Each C13 outlet in our power strip has three identical contacts, so we need 600,000 a year. A contact grips one plug blade and connects it to a long bar behind.

Datum: the blade's centreline, at the top of the ribs on the cover that closes the outlet from behind; heights forward, x along the strip. The blade is 4 mm wide along x and 2 mm thick along y. It enters a pocket 7.2 mm (x) by 5.8 mm (y), whose front wall is 18.8 mm up. The cover's ribs take the push of the plug; its plate lies 2.2 mm behind the datum. The outlet's edges at both x ends of the pocket, 0.8 mm up, must take the pull.

The bar is 2.5 mm round, runs along x at y = 0 with its axis 20.5 mm behind the datum, and is laid in from behind and soldered. The way to it is a slot in the cover, 1.2 x 5.4 mm, centred at x = 5.55.

Current is 10 A. All three contacts together should release a plug at 10 to 50 N.

The contact has to be a spring, a conductor and solderable. Hard-rolled C260 brass, 0.8 mm thick, tinned, does all three, and a progressive die suits 600,000 a year.

Two leaves 6.5 mm wide rise from a common base and lean in by 6 degrees to a throat of about 1.1 mm. Their tips flare out by 30 degrees to lead the blade in. A 2 mm blade moves each leaf about 0.4 mm and is pressed with an estimated 15 N, still to be tested. At the 13 mm lever that is about 280 MPa at the root. Six leaves at a friction of 0.17 to 0.45 give roughly 15 to 40 N.

The base continues as a strip 2.1 mm wide past both ends of the pocket, so outlet and cover trap it against pull and push. At one end it bends down into the tail. The narrow neck is 1.7 mm² and carries 10 A at 6 A/mm² over a few millimetres. The tail widens to 5 mm and has an open 2.6 mm slot for the bar.

CAD program (CadQuery, mm):

```python
"""Outlet fork. The leaves pinch along y, the base lies on z = 0 and the tail hangs at +x."""

from math import copysign, cos, radians, sin, tan
import cadquery as cq

BUS_Z = -39.6
TAIL_W, TAIL_SLOT, PRONG = 5, 2.6, 2.2  # each contact's tail has an open slot, in which its bar is laid and soldered
WELL_WALL = 1.5
FORK_T, FORK_R, FORK_W, FORK_SPAN, FORK_LEAF, FORK_LEAN, FORK_LIP, FORK_FLARE = 0.8, 0.7, 6.5, 5.4, 13, 6, 1.5, 30
FORK_NECK, FORK_LUG = 2.1, 1.2  # its base reaches past both ends of the pocket, and lies between outlet and cover
FORK_TAIL = FORK_W / 2 + FORK_LUG + FORK_R + FORK_T / 2
FLANGE_T = 1.2
NOSE_H = 18
OUTLET_Z = FLANGE_T - NOSE_H - WELL_WALL
FORK_Z = OUTLET_Z - FORK_T


def rounded(plane, corners):
    """A closed outline on a workplane from its corners: (x, y) or (x, y, radius). The first corner is sharp."""
    outline = plane.moveTo(*corners[0][:2])
    for before, corner, after in zip(corners, corners[1:], corners[2:] + corners[:1]):
        p = cq.Vector(*corner[:2])
        if not corner[2:]:
            outline = outline.lineTo(p.x, p.y)
            continue
        r = corner[2]
        u = (cq.Vector(*before[:2]) - p).normalized()
        v = (cq.Vector(*after[:2]) - p).normalized()
        half = u.getAngle(v) / 2
        start, end = p + u * (r / tan(half)), p + v * (r / tan(half))
        middle = p + (u + v).normalized() * (r / sin(half) - r)
        outline = outline.lineTo(start.x, start.y).threePointArc((middle.x, middle.y), (end.x, end.y))
    return outline.close()


def strip(points, radius, width):
    """The corners of a bent strip, from the points of its centre line and the radius of its bends there."""
    line = [cq.Vector(*p) for p in points]
    normals = [(b - a).normalized().cross(cq.Vector(0, 0, -1)) for a, b in zip(line, line[1:])]
    left, right = [], []
    for p, m, n in zip(line, normals[:1] + normals, normals + normals[-1:]):
        side = (m + n) * (width / 2 / (1 + m.dot(n)))
        a, b = p + side, p - side
        turn = m.cross(n).z
        if abs(turn) > 1e-6:
            inset = copysign(width / 2, turn)
            left.append((a.x, a.y, radius - inset))
            right.append((b.x, b.y, radius + inset))
        else:
            left.append((a.x, a.y))
            right.append((b.x, b.y))
    return left + right[::-1]


def prongs(y, top, z=0):
    """The corners (y, z) of a tail, from its shoulders at top round the slot for the bus bar; z is the height of the piece's origin, counted like BUS_Z from the strip's front."""
    end, bed, out, slot = BUS_Z - PRONG - z, BUS_Z + TAIL_SLOT / 2 - z, TAIL_W / 2, TAIL_SLOT / 2
    half = [(slot, bed, 1.2), (slot, end, 0.7), (out, end, 0.4), (out, top)]
    return [(y - a, *more) for a, *more in reversed(half)] + [(y + a, *more) for a, *more in half]


def fork_tail():
    return [(-FORK_NECK / 2, -FORK_R), *prongs(0, -FORK_R - 1.5, FORK_Z), (FORK_NECK / 2, -FORK_R)]


t, bend = FORK_T, FORK_R + FORK_T / 2
root = cq.Vector((FORK_SPAN - t) / 2, t / 2)
throat = root + cq.Vector(-sin(radians(FORK_LEAN)), cos(radians(FORK_LEAN))) * FORK_LEAF
tip = throat + cq.Vector(sin(radians(FORK_FLARE)), cos(radians(FORK_FLARE))) * FORK_LIP

leaves = [(-p.x, p.y) for p in (tip, throat, root)] + [(p.x, p.y) for p in (root, throat, tip)]
fork = rounded(cq.Workplane("YZ"), strip(leaves, bend, t)).extrude(FORK_W / 2, both=True)

base = [(-FORK_W / 2 - FORK_LUG, t / 2), (FORK_TAIL, t / 2), (FORK_TAIL, -FORK_R - t)]
neck = rounded(cq.Workplane("XZ"), strip(base, bend, t)).extrude(FORK_NECK / 2, both=True)

tail = rounded(cq.Workplane("YZ", origin=(FORK_TAIL, 0, 0)), fork_tail()).extrude(t / 2, both=True)

result = fork.union(neck).union(tail)
```
